- Covers the top and back of a mower's left rear wheel, to keep hands off the studs and mud off the housing.
- Datum: the rear axle at the mower's middle; x left, y aft, z up.
- Tyre: radius 145, from x 156 to 222. Inside radius 123, the wheel leaves free space out to x 162.
- Housing: three bosses, 8.4 across, with faces at x 147.6 and 3.5 mm pilot holes for 4.2 mm thread-forming screws, at (y, z) = (20.5, 116.2), (79.0, 87.7) and (39.5, 80.9).
- Cover the tread from 60 mm ahead of the axle to 70° behind the top.
- Load: someone lifts or leans with half the mower's weight, 80 N, over the middle of the tyre.
- Outdoors in full sun, in view. 2,000 a year.

Sun and a visible surface point to ASA, and the double-curved shape to injection moulding. The shell is 3 mm thick and crowned, with its underside some 12 mm above the studs at mid-tread. It runs to 76° behind the top; a raised pad forms its front end, 78 mm ahead of the axle.

The shell's outer edge lies at x 222 to 223 along its whole length, and so covers the tread. An edge at x 215 that tapers toward the back would leave 7 to 11 mm of the tyre bare, with part of the outermost studs. The front corner has a radius of 18 mm, so that the rounding starts only 60 mm ahead of the axle; a radius of 33 mm would leave 3 mm of the tyre bare there.

All fixing is on the inboard side, so a web 3.6 mm thick drops from the shell to the three bosses. It passes the tyre with 4.8 mm to spare. The screw heads stand further out, but lie inside radius 123, where the wheel leaves room.

The 80 N acts about 38 mm outside the web: 3 N m. Across the two upper holes some 100 mm of web remains, which gives about 14 MPa, well below what ASA bears.

The mould parts along the underside; the web's ears need two slides.

The part in FreeCAD (millimetres):

```python
"""Left fender. The origin lies on the ground, 145 below the rear axle at the mower's middle."""

import math
import FreeCAD as App
import Part
from FreeCAD import Vector

AXLE_Z = 145
WALL = 3
CLEAR = 4.6


def polar(radius, degrees):
    return radius * math.cos(math.radians(degrees)), radius * math.sin(math.radians(degrees))


FENDER_X0, FENDER_X1, FENDER_R, FENDER_END, FENDER_PAD = 147, 223, 158, 76, 4
FENDER_PLAN = [(FENDER_X1 - 2, 170, 2), (FENDER_X1, 60, 600), (FENDER_X1, -78, 18), (FENDER_X0, -78, 33), (FENDER_X0, 170, 2)]  # drawn in by 2 at the back, where the draft widens it
PAD_PLAN = [(FENDER_X1, 2, 4), (FENDER_X1, -78, 18), (FENDER_X0, -78, 33), (FENDER_X0, -16, 4), (188, -9, 80)]
FENDER_EARS, EAR_X, EAR_THICK = [polar(r, 90 - a) for r, a in ((118, 10), (118, 42), (90, 26))], 147.6, 3.6
FENDER_WEB = [(*polar(r, 90 - a), corner) for r, a, corner in ((141, 0, 0.5), (108, 2, 6), (78, 26, 12), (108, 50, 6), (141, 54, 0.5), (170, 27, 0.5))]


def lean(length, degrees):
    return length * math.tan(math.radians(degrees))


def contour(corners, inset=0.0, z=0.0):
    """The outline through corners (x, y, radius), moved inward by inset."""
    spots = [Vector(x, y, z) for x, y, _ in corners]
    ahead = spots[1:] + spots[:1]
    sense = math.copysign(1, sum(a.cross(b).z for a, b in zip(spots, ahead)))
    arcs = []
    for before, spot, after, (_, _, radius) in zip(spots[-1:] + spots, spots, ahead, corners):
        a, b = (spot - before).normalize(), (after - spot).normalize()
        turn = math.atan2(a.cross(b).z, a.dot(b))
        spot = spot + Vector(-a.y - b.y, a.x + b.x, 0) * (sense * inset / (1 + a.dot(b)))
        radius = max(radius - inset * math.copysign(1, turn * sense), 0.3)
        reach, bulge = radius * math.tan(abs(turn) / 2), radius / math.cos(turn / 2) - radius
        arcs.append((spot - a * reach, spot + (b - a).normalize() * bulge, spot + b * reach))
    edges = []
    for arc, after in zip(arcs, arcs[1:] + arcs[:1]):
        edges += [Part.Arc(*arc).toShape(), Part.LineSegment(arc[2], after[0]).toShape()]
    return Part.Wire(edges)


def prism(corners, z0, z1, inset=0.0, draft=0.0):
    """The outline, inset at z0, drawn to z1 and narrowing on the way by the draft."""
    if not draft:
        return Part.Face(contour(corners, inset, z0)).extrude(Vector(0, 0, z1 - z0))
    return Part.makeLoft([contour(corners, inset, z0), contour(corners, inset + lean(abs(z1 - z0), draft), z1)], True, True)


def softened(solid, radius, spot):
    """The solid, rounded along the rim of the face that lies nearest to spot."""
    face = min(solid.Faces, key=lambda f: f.distToShape(Part.Vertex(spot))[0])
    return solid.makeFillet(radius, face.OuterWire.Edges) if radius > 0.4 else solid


def spun(profile):
    """The profile (r, z), turned about z."""
    points = [Vector(r, 0, z) for r, z in profile]
    return Part.Face(Part.makePolygon(points + points[:1])).revolve(Vector(0, 0, 0), Vector(0, 0, 1), 360)


def fender_roll(radius, crown=2.0):
    """A crowned barrel about the rear axle, as wide as a fender."""
    x0, x1 = FENDER_X0 - 4, FENDER_X1 + 4
    start, end = Vector(x0, 0, AXLE_Z - radius - 1), Vector(x1, 0, AXLE_Z - radius + 2.5)
    roof = Part.Arc(start, Vector((x0 + x1) / 2, 0, AXLE_Z - radius - crown), end).toShape()
    ends = Part.makePolygon([end, Vector(x1, 0, AXLE_Z), Vector(x0, 0, AXLE_Z), start])
    return Part.Face(Part.Wire([roof, *ends.Edges])).revolve(Vector(0, 0, AXLE_Z), Vector(1, 0, 0), 360)


def fender_sector(start, end):
    """What lies between two angles behind the top of the wheel."""
    points = [Vector(100, 0, AXLE_Z), Vector(260, 0, AXLE_Z), Vector(260, 0, 400), Vector(100, 0, 400)]
    face = Part.Face(Part.makePolygon(points + points[:1]))
    face.rotate(Vector(0, 0, AXLE_Z), Vector(1, 0, 0), -end)
    return face.revolve(Vector(0, 0, AXLE_Z), Vector(1, 0, 0), end - start)


def fender_pad(inset=0.0):
    pad = prism(PAD_PLAN, 262, 320, inset - 0.5, 2).common(fender_roll(FENDER_R + FENDER_PAD - inset, 3)).Solids[0]
    return softened(pad, 0 if inset else 2, Vector(185, -30, 400))


under, middle = FENDER_R - WALL, EAR_X + EAR_THICK / 2
# x turns to y, y to z and z to x
on_axle = App.Placement(Vector(middle, 0, AXLE_Z), App.Rotation(Vector(1, 1, 1), 120)).toMatrix()

fender = prism(FENDER_PLAN, 170, 320, -1.6, 0.7).common(fender_roll(FENDER_R))
fender = fender.common(fender_sector(-20, FENDER_END))
fender = fender.common(Part.makeBox(300, 233, 400, Vector(0, -33, 0)))
fender = fender.fuse(fender_pad()).removeSplitter()
fender = fender.cut(fender_roll(under)).cut(fender_pad(WALL))

ribs = []
for edge, turns in ((EAR_THICK / 2, (-2, 55)), (1.3, (55, FENDER_END))):
    rib = spun([(139, -edge), (under + 2.5, -2.1), (under + 2.5, 2.1), (139, edge)])
    ribs.append(rib.transformed(on_axle).common(fender_sector(*turns)))

web = prism(FENDER_WEB, -EAR_THICK / 2, EAR_THICK / 2).common(Part.makeCylinder(141, 10, Vector(0, 0, -5)))
fender = fender.multiFuse(ribs).removeSplitter()
fender = fender.fuse(web.transformed(on_axle)).removeSplitter()

for x, y in FENDER_EARS:
    fender = fender.cut(Part.makeCylinder(CLEAR / 2, 6, Vector(x, y, -3)).transformed(on_axle))

result = fender
Part.show(result)
```
